This is the main enclosure of an outdoor electric actuator, sealed to IP67; 20,000 are needed a year. Places are (across, up) in mm from the screw's axis, stations forward from the rear joint.

A cover closes the rear with M5 screws at (±31, 98) and (±33, 22.5). At station 21 a gear plate seats on M4 screws at (±12, ±24) and 4 mm dowels at (±30, -13). It carries a motor, 58 mm across and 100 mm long, at (3, 68), whose tail needs steadying. At station 38 a tube butts on, 54 mm wide and reaching from 26 below to 27 above the axis, with M5 screws at (±22, ±18); a 49 mm wide guide slides through the joint. Two M12 x 1 sockets face forward at (±16, 64), near station 143. Their plugs sit under a removable lid, and 7 mm cables run back along the top. Below the sockets, at (16, 42), a 12 mm stick-on membrane covers a 4 mm vent hole from inside. A control board 1.6 mm thick, its underside 100.5 above the axis, ends at station 139.5 and needs its front edge held. Two lead clips at (±27.5, 36) bite on 2 mm ribs, and lead bundles 2.7 and 3.4 mm thick cross under the motor. Thrust bypasses the housing, but a held load twists it with up to 29 Nm.

With no thrust and only 29 Nm to resist, the shape is set by sealing and by what must be held, so a thin die casting in zinc suits 20,000 a year. The skin is 2.5 mm thick, the wall behind the tube 3.5 mm.

The cores draw two ways: the motor room and the tube's opening to the rear, the plug well upward. Draft is mostly 0.6 to 1 degree. Threads, dowel holes and the sockets' 20 mm seats are machined afterwards.

A wall of about 3 mm divides the motor room from the well, which may get wet and drains through two 4 mm holes. A 0.8 mm land inside the tube's gasket bears on the tube and sets the squeeze. Three ribs press on pads round the motor's tail.

Each cable lies in a channel 7.6 mm wide, where four nibs narrow it to 6.4 mm and grip the jacket. Slots beneath the channels core out the upper screw bosses.

The model, in build123d:

```python
"""Housing. X is across, Y up and Z forward, from the screw's axis at the rear joint; names in X_ are stations, along Z."""

from functools import cache
from math import cos, radians, sin, tan
from build123d import *

CUT, KEEP = Mode.SUBTRACT, Mode.INTERSECT
CENTRE, COARSE = (0, 0), {3: 0.5, 4: 0.7, 5: 0.8}


def polar(r, angle, start=CENTRE):
    return start[0] + r * cos(radians(angle)), start[1] + r * sin(radians(angle))


def both(*places):
    return [(side * y, h) for y, h in places for side in (-1, 1)]


AXIS_Z, TOP, HALF_WIDTH, WIDEST, SIDE_R = 36.5, 112, 39, 38, 925
TOP_CROWN, CROWN, EDGE, WALL = 4.5, 3, 2, 2.5
DRAFT, LEAST_DRAFT, ROOF_FALL = 1, 0.6, 1.8
SLOPE, LEAST_SLOPE, ROOF_SLOPE = (tan(radians(angle)) for angle in (DRAFT, LEAST_DRAFT, ROOF_FALL))
GASKET_GAP = 0.8
SCREW_BOSS_R = 5.8
LAND_SIZE = (46.6, 41.6)
LAND_TOP = 19.3
X_FRONT, FRONT_WALL, X_NOSE_WALL, NOSE_WALL = 38, 3.5, 141, 3
X_CHIN, X_BROW, BROW_R, UNDERSIDE, CREASE = 177, 158, 15, 22, 42.5
X_BEVEL, BEVEL_DEPTH, HEEL_R = 22, 3.5, 4.5
X_BACK_LOW, X_BACK_HIGH, BACK_R = -52, -45, 19
CHANNEL = (28.5, 107)
CHANNEL_R = 3.8
X_NIBS, NIB = (15, 40, 105, 128), 1.2  # each nib pinches its cable by 0.6
X_RAMP, RAMP_R = 130, 24  # the channels curve down into the well
UPPER_SCREWS = both((31, 98))
LOWER_SCREWS = both((33, 22.5))
OVERRIDE = (-14, 54)
COVER_THREAD = 15
PLATE_THREAD = 10
M3_THREAD = 7.5
X_POCKET, X_SILL, POCKET_FLOOR = X_NOSE_WALL + NOSE_WALL, 172.8, 27
SILL = 51
SILL_R = 7
LID_HALF = 29.5
LID_WALL = 2
X_CORING, X_CHANNEL_END, X_LID_SCREW, LID_SEAT = 23, 147, 150, 100.5  # coring and lid screw
DRAINS = [(y, POCKET_FLOOR, 162) for y in (-22, 22)]
VENT, VENT_D = (16, 42), 4
INLETS, INLET_THREAD, INLET_SEAT, INLET_WALL, X_INLET = both((16, 64)), (12, 1), 20, 5.5, X_POCKET - 0.5
TUBE_HALF, TUBE_BOTTOM, SHOULDER, RIDGE_HALF, RIDGE = 27, -26, 22.8, 14, 27
PORTS = both((22, 18), (22, -18))
RAIL = 13
CEILING = 18.3
X_TUBE = X_FRONT + GASKET_GAP
X_PLATE = 21
PLATE_SCREWS = both((12, -24), (12, 24))
DOWELS = both((30, -13))
DOWEL_D = 4
DOWEL_SEAT, DOWEL_DEPTH = DOWEL_D + 0.03, 9
MOTOR_D = 58
X_PADS, PAD_SIZE, PAD_SQUEEZE, PAD_ANGLES = 104, (3, 8, 15), 0.6, (20, 160, 270)
BOARD_AT = 100.5
BOARD = 1.6
BOARD_PAD = 1
CLIP_RIB = (27.5, 36)
RIB = 2
X_RIB = 104
EDGE_CLIP = 8
FORKS, FORK_RIB, FORK_FLARE = both((12, 30.4)), (3, 9), 5
X_FORKS, FORK_GAPS = (30.5, 27.3), (2.2, 2.8)  # each squeezes its sleeved bundle by about 0.5
MOTOR_PINION = (0.8, 15)
LAY_WHEEL = (0.8, 40)


def centres(a, b):
    return a[0] * (a[1] + b[1]) / 2


MOTOR = polar(centres(MOTOR_PINION, LAY_WHEEL), 40, OVERRIDE)


def rod(d, z0, z1, places=(CENTRE,), mode=Mode.ADD):
    with Locations([(*place, (z0 + z1) / 2) for place in places]):
        Cylinder(d / 2, abs(z1 - z0), mode=mode)


def post(d, z0, z1, places=(CENTRE,), mode=Mode.ADD, draft=DRAFT):
    """A cone that is d across at z0 and grows by its draft toward z1."""
    for place in places:
        plane = Plane((*place, z0), z_dir=(0, 0, z1 - z0))
        add(Solid.make_cone(d / 2, d / 2 + abs(z1 - z0) * tan(radians(draft)), abs(z1 - z0), plane), mode=mode)


def lug(r, z0, z1, places, mode, draft=LEAST_DRAFT):
    """A round-ended boss that runs out sideways and grows from z0 toward z1."""
    for place in places:
        way = 0 if place[0] > 0 else 180
        faces = []
        for z in (z0, z1):
            with BuildSketch(Plane.XY.offset(z)) as end:
                SlotCenterPoint(polar(8, way, place), place, 2 * (r + abs(z - z0) * tan(radians(draft))))
            faces.append(end.sketch)
        loft(faces, ruled=True, mode=mode)


def turned(profile, mode=Mode.ADD):
    """A profile of (diameter, z), revolved."""
    with BuildSketch(Plane.XZ) as half:
        Polygon(*[(d / 2, z) for d, z in profile], align=None)
    revolve(half.sketch, Axis.Z, mode=mode)


def blind(d, depth, mouths):
    """Tapped or reamed holes, each over a deeper drilled one."""
    drill, more = (d - COARSE[d], 2) if d in COARSE else (round(d) - 0.2, 0.6)
    with Locations(mouths):
        for size, length in ((d, depth), (drill, depth + more)):
            Cylinder(size / 2, length, align=(Align.CENTER, Align.CENTER, Align.MAX), mode=CUT)


@cache
def hull(way, inset=0):
    """The crowned body ahead of the seam (way 1) or behind it (-1), inset from its skin."""
    def top(x, r=0, crown=CROWN):
        return x, TOP - inset - way * x * ROOF_SLOPE, -way * crown, -TOP_CROWN, r

    def bottom(x, r=0, crown=CROWN):
        return x, inset - AXIS_Z + way * x * SLOPE, -way * crown, CROWN, r

    if way > 0:
        end = [top(X_BROW - inset, BROW_R - inset), (X_CHIN - inset, CREASE, -CROWN, 0, 0), bottom(X_CHIN - inset)]
    else:
        end = [top(X_BACK_HIGH + inset, BACK_R - inset), bottom(X_BACK_LOW + inset, BACK_R + 2 - inset, CROWN / 2)]
    corners = [top(-10 * way, crown=0), *end, bottom(-10 * way, crown=0)]
    with BuildPart() as part:
        for side in (-1, 0, 1):
            with BuildSketch(Plane.ZY.offset(side * (HALF_WIDTH + 1))) as profile:
                points = [(x + dx * abs(side), h + dh * abs(side)) for x, h, dx, dh, r in corners]
                Polygon(*points, align=None)
                for point, corner in zip(points, corners):
                    if corner[-1]:
                        fillet(profile.vertices().sort_by_distance(point)[0], corner[-1])
        loft()
        for side in (-1, 1):
            axis = Plane((side * (HALF_WIDTH - SIDE_R), WIDEST, 0), x_dir=(0, 1, 0), z_dir=(-side * way * SLOPE, 0, 1))
            with Locations(axis):
                Cylinder(SIDE_R - inset, 500, mode=KEEP)
        rims = [edge for face in part.faces().filter_by(GeomType.CYLINDER) for edge in face.edges() if way * edge.center().Z > -9]
        if inset > 0:
            fillet(rims, EDGE)
        else:
            chamfer(rims, EDGE)
    return part.part


def channel_place(x):
    return CHANNEL[0] - x * SLOPE, CHANNEL[1] - x * ROOF_SLOPE


def channels(end, wall=0, flare=0):
    """The two cable channels, from the seam to a station."""
    with BuildPart() as part:
        for runs in [(-3, X_RAMP), (X_RAMP, (X_RAMP + end) / 2, end)] if end > 0 else [(-3, -end)]:
            for run in runs:
                r, (y, h), drop = CHANNEL_R + wall + run * flare, channel_place(run), max(run - X_RAMP, 0) ** 2 / (2 * RAMP_R)
                with BuildSketch(Plane((y, h + run * flare - drop, run if end > 0 else -run))):
                    with BuildLine():
                        left, right = polar(r, 182), polar(r, -2)
                        ThreePointArc(left, (0, -r), right)
                        Polyline(right, polar(12, 88, right), polar(12, 92, left), left)
                    make_face()
            loft(ruled=len(runs) == 2)
        if end > 0 and not wall:
            with Locations([Plane((*polar(CHANNEL_R, 180, channel_place(x)), x), z_dir=(0, 1, 0)) for x in X_NIBS]):
                add(nib(), mode=CUT)
        mirror(about=Plane.YZ)
    return part.part


def nib():
    with BuildPart() as part:
        turned([(0, -5), (2 * NIB + 0.2, -5), (2 * NIB, 1), (0.4, 2.6), (0, 2.6)])
    return part.part


def bevels(inset=0):
    """What the bevel round the tube takes off both sides."""
    with BuildPart() as part:
        for share in (-0.3, 1.3):
            depth = inset + BEVEL_DEPTH * share
            x, h = X_BEVEL + (X_FRONT - X_BEVEL) * share, CREASE + (UNDERSIDE - CREASE) * share
            with BuildSketch(Plane((HALF_WIDTH - depth, 0, 0), x_dir=(-SLOPE, 0, 1), z_dir=(-1, 0, -SLOPE))) as edge:
                Polygon((x + 2.5, h), (x - 10, h - 90), (200, h - 90), (200, h), align=None)
                fillet(edge.vertices().sort_by_distance((x, h))[0], 24 - 16 * share)
        loft(ruled=True)
        mirror(about=Plane.YZ)
    return part.part


def tube_outline(grow=0):
    with BuildSketch() as outline:
        with Locations((0, TUBE_BOTTOM - grow)):
            RectangleRounded(2 * (TUBE_HALF + grow), SHOULDER - TUBE_BOTTOM + 2 * grow, 3 + grow, align=(Align.CENTER, Align.MIN))
        with Locations((0, RIDGE + grow)):
            RectangleRounded(2 * (RIDGE_HALF + grow), 20, 0.8 + grow, align=(Align.CENTER, Align.MAX))
        fillet([outline.vertices().sort_by_distance(corner)[0] for corner in both((RIDGE_HALF + grow, SHOULDER + grow))], 0.5)
    return outline.sketch


def tube_land(z, way):
    """The tube's rails bear on it, inside the gasket."""
    with BuildSketch(Plane((0, LAND_TOP, z))) as land:
        RectangleRounded(*LAND_SIZE, 1, align=(Align.CENTER, Align.MAX))
    extrude(land.sketch, way * GASKET_GAP, taper=5)


def saddle(x0, grow):
    """The room that the tube takes under the housing."""
    with BuildPart() as part:
        for x in (x0, X_CHIN + 5):
            with BuildSketch(Plane.XY.offset(x)):
                add(tube_outline(grow + (x - X_FRONT) * LEAST_SLOPE))
        loft(ruled=True)
    return part.part


def lid_outline(inset=0):
    with BuildSketch(Plane.XY.offset(X_POCKET + inset)) as outline:
        half = [(LID_HALF - inset + (h - SILL) * SLOPE, h) for h in (SILL + inset, TOP + 10)]
        Polygon(*half, *[(-y, h) for y, h in half[::-1]], align=None)
        fillet(outline.vertices().group_by(Axis.Y)[0], SILL_R - inset)
    return outline.sketch


@cache
def pocket():
    """The well for the cables, with a rib for the lid's screw and a rebate for the lid."""
    with BuildPart() as part:
        extrude(lid_outline(), 50)
        add(hull(1, LID_WALL + 0.1), mode=CUT)
        for h in (POCKET_FLOOR, TOP + 9):
            grow = (h - TOP) * LEAST_SLOPE
            half, back, front = LID_HALF - 1 + (h - SILL) * SLOPE, X_POCKET - 0.5 - grow, X_SILL + 0.6 + grow
            with BuildSketch(Plane.XZ.offset(-h)) as plan:
                with BuildLine():
                    Polyline((half, front - 1.6), (half, back), (-half, back), (-half, front - 1.6))
                    ThreePointArc((half, front - 1.6), (0, front), (-half, front - 1.6))
                make_face()
                fillet(plan.vertices().group_by(Axis.Y)[-1], 2)
        loft(ruled=True)
        with BuildSketch(Plane.XZ.offset(-LID_SEAT)):
            SlotCenterPoint((0, X_LID_SCREW - 5), (0, X_LID_SCREW), 6)
        extrude(amount=LID_SEAT - UNDERSIDE, taper=-LEAST_DRAFT, mode=CUT)
        with BuildSketch(Plane.XZ.offset(-POCKET_FLOOR)):
            Rectangle(2 * RIDGE_HALF + 9, 2 * X_CHIN)
        extrude(amount=SHOULDER - RIDGE, taper=3, mode=CUT)
        for y, h in UPPER_SCREWS:  # slots under the cables core out the screw bosses
            side = y / abs(y)
            with BuildSketch(Plane((y - 1.3 * side, h - 2.5, 0), x_dir=(-side * SLOPE, -ROOF_SLOPE, 1), z_dir=(0, 1, ROOF_SLOPE))):
                SlotCenterPoint(((X_CORING + X_CHANNEL_END) / 2, 0), (X_CORING + 2, 0), 4)
            extrude(amount=11.5, taper=-2)
    return part.part


def motor_ribs():
    """Three ribs, each with a lead-in, that squeeze the pads on the motor's tail."""
    tip = MOTOR_D / 2 + PAD_SIZE[0] - PAD_SQUEEZE - (X_NOSE_WALL - X_PADS - PAD_SIZE[2] / 2) * LEAST_SLOPE
    with BuildPart() as part:
        with BuildSketch(Plane((*MOTOR, X_NOSE_WALL))):
            for angle in PAD_ANGLES:
                with Locations(polar(tip + 8, angle)):
                    RectangleRounded(16, 4.6, 1, rotation=angle)
        extrude(amount=X_PADS - 4 - X_NOSE_WALL, taper=LEAST_DRAFT)
        post(2 * tip, X_PADS, X_PADS - 5, [MOTOR], CUT, 25)
    return part.part


def lead_forks():
    """Two ribs under the motor. Leads that cross it are wedged in their slotted ends, and the gear plate shuts them in."""
    with BuildPart() as part:
        with BuildSketch(Plane.XY.offset(X_PLATE + 1)):
            with Locations(FORKS):
                RectangleRounded(*FORK_RIB, 1.2)
        extrude(amount=X_NOSE_WALL - X_PLATE, taper=-LEAST_DRAFT)
        for place, x, gap in zip(FORKS, X_FORKS, FORK_GAPS):
            with BuildSketch(Plane((*place, x), x_dir=(0, 0, 1), z_dir=(-1, 0, 0))):
                with BuildLine():
                    upper, lower = polar(gap / 2, 90 - FORK_FLARE), polar(gap / 2, FORK_FLARE - 90)
                    ThreePointArc(upper, (gap / 2, 0), lower)
                    Polyline(upper, polar(12, 180 - FORK_FLARE, upper), polar(12, 180 + FORK_FLARE, lower), lower)
                make_face()
            extrude(amount=FORK_RIB[0], both=True, mode=CUT)
    return part.part


@cache
def housing_room():
    inner = X_FRONT - FRONT_WALL
    with BuildPart() as part:
        add(hull(1, WALL))
        split(bisect_by=Plane.XY.offset(X_NOSE_WALL), keep=Keep.BOTTOM)
        fillet(part.faces().sort_by(Axis.Z)[-1].edges(), 1.5)
        split(bisect_by=Plane.XY.offset(-2))
        with BuildSketch(Plane.ZY):
            Polygon((inner, -50), (200, -50), (200, UNDERSIDE + 3 + 165 * LEAST_SLOPE), (inner, UNDERSIDE + 3), align=None)
        extrude(amount=50, both=True, mode=CUT)
        add([saddle(inner, WALL + 0.4), bevels(WALL), channels(X_CHANNEL_END, WALL), motor_ribs(), lead_forks()], mode=CUT)
        lug(SCREW_BOSS_R, -3, X_POCKET, LOWER_SCREWS, CUT)
        for y, h in UPPER_SCREWS + both((HALF_WIDTH - 4, UPPER_SCREWS[0][1]), (HALF_WIDTH - 5, UPPER_SCREWS[0][1] + 4)):
            lean = Plane((y, h, -3), z_dir=(-SLOPE * y / abs(y), -ROOF_SLOPE, 1))
            add(Solid.make_cone(SCREW_BOSS_R, SCREW_BOSS_R + 0.2, X_POCKET + 3, lean), mode=CUT)
        lug(3.4, X_PLATE, X_FRONT, DOWELS, CUT)
        post(8, X_PLATE, X_FRONT, PLATE_SCREWS, CUT)
        post(INLET_SEAT - 2, X_INLET - INLET_WALL, X_POCKET, INLETS, CUT, 3)
        for places, depth in ((UPPER_SCREWS, X_CORING - 3), (LOWER_SCREWS, inner - 1.5)):
            post(3.4, depth, -3, places, draft=LEAST_DRAFT)
        with BuildSketch(Plane.XY.offset(X_NOSE_WALL - 2)):  # the well's side walls are cored out
            with Locations(both((LID_HALF + 2.6, SILL + 2))):
                RectangleRounded(2.6, 28, 1.2)
        extrude(amount=14, taper=LEAST_DRAFT)
        with BuildSketch(Plane.XY.offset(X_NOSE_WALL - 5)):  # a slot for the board's front edge
            with Locations((0, BOARD_AT - 0.85 * BOARD_PAD)):
                RectangleRounded(16, 2.5, 0.8, align=(Align.CENTER, Align.MAX))
            with Locations((0, BOARD_AT + BOARD + 0.85 * BOARD_PAD)):
                RectangleRounded(4, 8, 0.8, align=(Align.CENTER, Align.MIN))
        extrude(amount=6, taper=-1.5, mode=CUT)
        with BuildSketch(Plane.XY.offset(X_RIB)):  # a rib on each wall for a lead clip
            with Locations(both((CLIP_RIB[0] + EDGE_CLIP / 2, CLIP_RIB[1]))):
                RectangleRounded(2 * EDGE_CLIP, RIB, 0.8)
        extrude(amount=X_POCKET - X_RIB, taper=-LEAST_DRAFT, mode=CUT)
    return part.part


@cache
def housing_openings():
    inner = X_FRONT - FRONT_WALL - 1
    with BuildPart() as part:
        with BuildSketch(Plane.XY.offset(X_TUBE)):  # the nut guide and the sensors' leads pass here
            RectangleRounded(2 * CEILING, 2 * CEILING, 9)
            RectangleRounded(2 * (TUBE_HALF - WALL + 0.4), 2 * (RAIL + 0.4), 1.5)
            RectangleRounded(14, RIDGE - 2, 2, align=(Align.CENTER, Align.MIN))
        extrude(amount=inner - X_TUBE, taper=-1.5)
        post(5.5, X_TUBE, inner, PORTS, draft=2)
        post(INLET_THREAD[0] - 2, X_POCKET + 1, X_INLET - INLET_WALL - 1, INLETS)
        post(VENT_D, X_POCKET + 1, X_NOSE_WALL - 1, [VENT], draft=2)
    return part.part


def housing_skin(stock=0):
    with BuildPart() as part:
        add(hull(1))
        split(bisect_by=Plane.XY.offset(-stock))
        with BuildSketch(Plane.ZY) as notch:
            Polygon((X_FRONT, -50), (200, -50), (200, UNDERSIDE + (200 - X_FRONT) * LEAST_SLOPE), (X_FRONT, UNDERSIDE), align=None)
            fillet(notch.vertices().sort_by_distance((X_FRONT, UNDERSIDE))[0], 6)
        extrude(amount=50, both=True, mode=CUT)
        fillet(part.edges().sort_by_distance((0, -AXIS_Z, X_FRONT))[0], HEEL_R)
        add([bevels(), saddle(X_FRONT, 0.4)], mode=CUT)
        tube_land(X_FRONT, 1)
    return part.part


with BuildPart() as part:
    add(housing_skin())
    for hollow in (channels(X_CHANNEL_END), pocket(), housing_room(), housing_openings()):
        add(hollow, mode=CUT)
    rod(INLET_SEAT, X_INLET, X_POCKET + 1, INLETS, CUT)
    rod(INLET_THREAD[0], X_INLET - INLET_WALL, X_INLET, INLETS, CUT)
    blind(5, COVER_THREAD, [-Plane((*place, 0)) for place in UPPER_SCREWS + LOWER_SCREWS])
    blind(4, PLATE_THREAD, [-Plane((*place, X_PLATE)) for place in PLATE_SCREWS])
    blind(DOWEL_SEAT, DOWEL_DEPTH, [-Plane((*place, X_PLATE)) for place in DOWELS])
    blind(3, M3_THREAD, [Plane((0, LID_SEAT, X_LID_SCREW), z_dir=(0, 1, 0))])
    with Locations([Plane(drain, z_dir=(0, 1, 0)) for drain in DRAINS]):
        Hole(VENT_D / 2, 3.5)

result = part.part
```
